Two rods join the tops of a winch's cast supports and keep them parallel. Please design the rod; we need 8,000 a year.

Take the drum's axis as datum. The rods lie parallel to it, 58 mm in front and behind and 60 mm above. The supports' inner faces are 227 mm apart. At each end an M8 x 30 screw comes from outside through 3 mm of sheet and a 14 mm ear, whose hole is 9 mm at the inner face. The ears are aluminium that yields at 160 MPa.

Each screw is tightened to 15 kN. A slanting rope adds about 2 kN of tension per rod. The drum's flanges turn at 68 mm radius and must stay clear. The rods are in full view, in rain and road salt.

The rod itself is hardly loaded: 2 kN over the 151 mm² left round the thread is 13 MPa. What sets the diameter is the soft ear under the rod's end. With 16 mm bar and 0.5 mm chamfers, the face that bears is 15 mm outside and 9 mm inside, or 113 mm². At 15 kN that is 133 MPa, under the 160 allowed. A 12 mm rod would leave 31 mm² and sink in.

At 83 mm from the drum's axis, a 16 mm rod clears the flanges by 7 mm.

The screw has 30 - 17 = 13 mm left for the rod. I thread 18 mm deep so that it can't bottom, and drill to 22 mm for the tap. Both ends are alike, so the rod fits either way round.

Free-cutting steel 11SMnPb30 suits a part that is only turned, drilled and tapped from bar. Chrome plating over nickel protects the visible surface; chrome alone is finely cracked and would let the salt through to the steel.

The part in CadQuery (millimetres):

```python
"""Tie rod, drawn on its own axis, not the drum's: z runs along the rod from one end at z = 0."""

import cadquery as cq

SUPPORT_X = 113.5
TIE_D = 16


def barrel(d, length, edge=0.5):
    """A cylinder with chamfered ends."""
    return cq.Workplane("XY").circle(d / 2).extrude(length).faces("<Z or >Z").edges().chamfer(edge)


TIE_ROD, TIE_THREAD = barrel(TIE_D, 2 * SUPPORT_X), 18


def tapped_hole(d, core, thread, depth):
    """A blind hole from z = 0 downward that ends in the drill's point."""
    tip = -depth - 0.3 * core
    return (
        cq.Workplane("XZ")
        .polyline([
            (0, tip),
            (0.01, tip),
            (core / 2, -depth),
            (core / 2, -thread),
            (d / 2, -thread),
            (d / 2, 0),
            (0, 0),
        ])
        .close()
        .revolve(360, (0, 0, 0), (0, 1, 0))
    )


hole = tapped_hole(8, 6.8, TIE_THREAD, TIE_THREAD + 4)

result = (
    TIE_ROD
    .cut(hole.rotate((0, 0, 0), (1, 0, 0), 180))
    .cut(hole.translate((0, 0, 2 * SUPPORT_X)))
)
```
